- Holds a toy drone's rotor bearings and motor at the right distance, inside a thin, flexible tower.
- Datum: the rotor's axis; z up.
- Rotor: 2 mm shaft in two bronze bushes, 4 across and 3 long. The gear's hub ends at z = 6.6 and takes the lift; the propeller starts at z = 40.2.
- Motor: can 10 x 20, pinion down, axis at (10.5, 0), front face at z = 7.5. A rib in the tower stops it at z = 27.7.
- Tower roof: z = 38.1 to 38.8, with holes of 6.0 at the centre, 3.2 at (0, ±8.5) and 1.9 at (-9.3, 0), and four of 4.5 at (±6.9, ±4) for cooling air. Room below: radius 11.6, and 6.1 about the motor's axis up to z = 29.8.
- A guard sits on the roof, 1.2 mm thick there, with holes of 6.0 at the centre and 3.4 at (-9.3, 0), and the same four for cooling air. Its screws, 1.7 x 5, come down at (0, ±8.5), with their heads on z = 40.
- 6,600 rpm, 1 N of lift, 1.6 N between the gears, a warm motor, crashes.
- 400,000 a year, for rotors of either hand.

Fine gears need a steady centre distance, and the tower can't promise it. So one nylon moulding holds both axes; nylon is stiff enough and stands the motor's warmth.

The bushes sit at the ends of a tube from z = 6.8 to 40, 30 mm apart between centres, which steadies the overhung propeller. The gear's hub is drawn 0.2 mm below the lower one; in flight the lift closes that gap, and the hub runs against the bush.

The motor drops into a sleeve onto a lip. A close land, 2.8 mm high, sets it upright, and three crush ribs take up the can's tolerance. The sleeve stops at z = 20, so the upper part of the can is open to the air. A rib joins sleeve and tube.

On top, a 1 mm plate bears against the roof. Two spigots, 3.0 mm across, set the motor's direction, and a third boss takes a screw of its own. The guard can then be changed without loosening the motor. The shape is symmetrical, so it suits rotors of both hands.

The part in FreeCAD (millimetres):

```python
"""Carrier."""

import math
import FreeCAD as App
import Part
from FreeCAD import Vector

WALL = 0.7  # the tower's roof, and the guard over its 0.5 mm hollow
DRAFT = 0.7
PILOT = 1.35
PILOT_DEPTH = 5.5
BOSS_D = 3.5
SPIGOT_D = 3.1
FINE_MODULE = 0.3
PINION_TEETH = 11
GEAR_TEETH = 59
GEAR_CENTRES = FINE_MODULE * (PINION_TEETH + GEAR_TEETH) / 2
MOTOR_D = 10
MOTOR_Z = 7.5
MOTOR_LAND = 2.8
BUSH_D, BUSH_L, TUBE_D, TUBE_Z = 4, 3, 5.4, 6.8
SLEEVE_TOP, GUARD_SCREWS, POD_SCREW = 20, [(0, 8.5), (0, -8.5)], (-9.3, 0)
HUB_TOP = 40
GATE_RELIEF = (2.6, 0.5)
TOWER_TOP = HUB_TOP - WALL - GATE_RELIEF[1]


def facets(polygons):
    """The faceted body inside these polygons."""
    faces = [Part.Face(Part.makePolygon([*points, points[0]])) for points in polygons]
    body = Part.Solid(Part.Shell(faces))
    if body.Volume < 0:
        body.reverse()
    return body


def post(at, tip, root, d, draft=DRAFT):
    """A round boss or core pin, d across at its tip and wider toward its root."""
    height = abs(root - tip)
    base, way = Vector(at[0], at[1], tip), Vector(0, 0, 1 if root > tip else -1)
    if not draft:
        return Part.makeCylinder(d / 2, height, base, way)
    return Part.makeCone(d / 2, d / 2 + height * math.tan(math.radians(draft)), height, base, way)


def pilot(at, mouth, way=1, depth=PILOT_DEPTH):
    return post(at, mouth + way * depth, mouth - way, PILOT - 0.05, 0.55)


def motor_seat(at, d, lip, mouth, land=MOTOR_LAND, ribs=11):
    """A parallel land above the lip and three crush ribs grip the can; between the ribs the bore opens."""
    origin, axis = Vector(0, 0, 0), Vector(0, 0, 1)
    # the land's seam lies under a rib
    grip = post((0, 0), lip, lip + land, d - 0.05, 0).rotated(origin, axis, 180)
    bore = post((0, 0), lip + land, mouth, d + 0.16, 0.55).fuse(grip)
    rib = post((d / 2 + 0.46, 0), lip, lip + ribs, 1, 0)
    bore = bore.cut([rib.rotated(origin, axis, angle) for angle in (60, 180, 300)]).removeSplitter()
    return bore.translated(Vector(at[0], at[1], 0))


def waisted(d, start, end):
    """A hole along z that two core pins form, d across where they meet."""
    return [post((0, 0), (start + end) / 2, z, d, 0.55) for z in (start, end)]


def make_carrier():
    """Holds a motor and its rotor's two bushes at the gears' centre distance."""
    plate = TOWER_TOP - WALL
    screws = [*GUARD_SCREWS, POD_SCREW]
    tube = post((0, 0), TUBE_Z, plate, TUBE_D, 0.55)
    collar = post((0, 0), HUB_TOP, plate, TUBE_D + 0.5)

    width = BOSS_D + 0.6
    reach = GUARD_SCREWS[0][1]
    arms = [
        Part.makeBox(width, 2 * reach, 1, Vector(-width / 2, -reach, plate - 1)),
        Part.makeBox(-POD_SCREW[0], width, 1, Vector(POD_SCREW[0], -width / 2, plate - 1)),
    ]
    arms += [post(at, plate - 1, plate, width, 0) for at in screws]

    # two spigots clock it in the tower, and a screw of its own holds it there
    bosses = [post(at, plate - 4.5, plate, BOSS_D) for at in screws]
    spigots = [post(at, TOWER_TOP, plate, SPIGOT_D - 0.1, 4) for at in GUARD_SCREWS]

    side = [
        Vector(2, 0.45, TUBE_Z),
        Vector(5.3, 0.45, TUBE_Z),
        Vector(4.7, 0.58, SLEEVE_TOP),
        Vector(3.2, 0.76, plate),
        Vector(2, 0.76, plate),
    ]
    other = [Vector(p.x, -p.y, p.z) for p in side]
    a, b, c, d, e = side
    a2, b2, c2, d2, e2 = other
    web = facets([
        (e, d, b, a), (d, c, b),
        (a2, b2, d2, e2), (b2, c2, d2),
        (a, b, b2, a2), (b, c, c2, b2), (c, d, d2, c2), (d, e, e2, d2), (e, a, a2, e2),
    ])

    carrier = tube.fuse([collar, *arms, *bosses, *spigots, web]).removeSplitter()
    carrier = carrier.cut(post((GEAR_CENTRES, 0), TUBE_Z, HUB_TOP, MOTOR_D + 1.5, 0.55))
    carrier = carrier.fuse(post((GEAR_CENTRES, 0), TUBE_Z, SLEEVE_TOP, MOTOR_D + 1.5, 0.55)).removeSplitter()

    # the motor is pushed down onto a lip; a bush is pressed into each end of the tube
    carrier = carrier.cut(motor_seat((GEAR_CENTRES, 0), MOTOR_D, MOTOR_Z, HUB_TOP))
    carrier = carrier.cut(post((GEAR_CENTRES, 0), 0, SLEEVE_TOP, 5.5, 0))
    carrier = carrier.cut([
        post((0, 0), TUBE_Z + BUSH_L, 0, BUSH_D - 0.08, 0.55),
        post((0, 0), HUB_TOP - BUSH_L, HUB_TOP + 1, BUSH_D - 0.08, 0.55),
        *waisted(3.1, TUBE_Z, HUB_TOP),
    ])
    carrier = carrier.cut([pilot(at, TOWER_TOP, -1) for at in screws])
    return carrier.removeSplitter()


result = make_carrier()
Part.show(result)
```
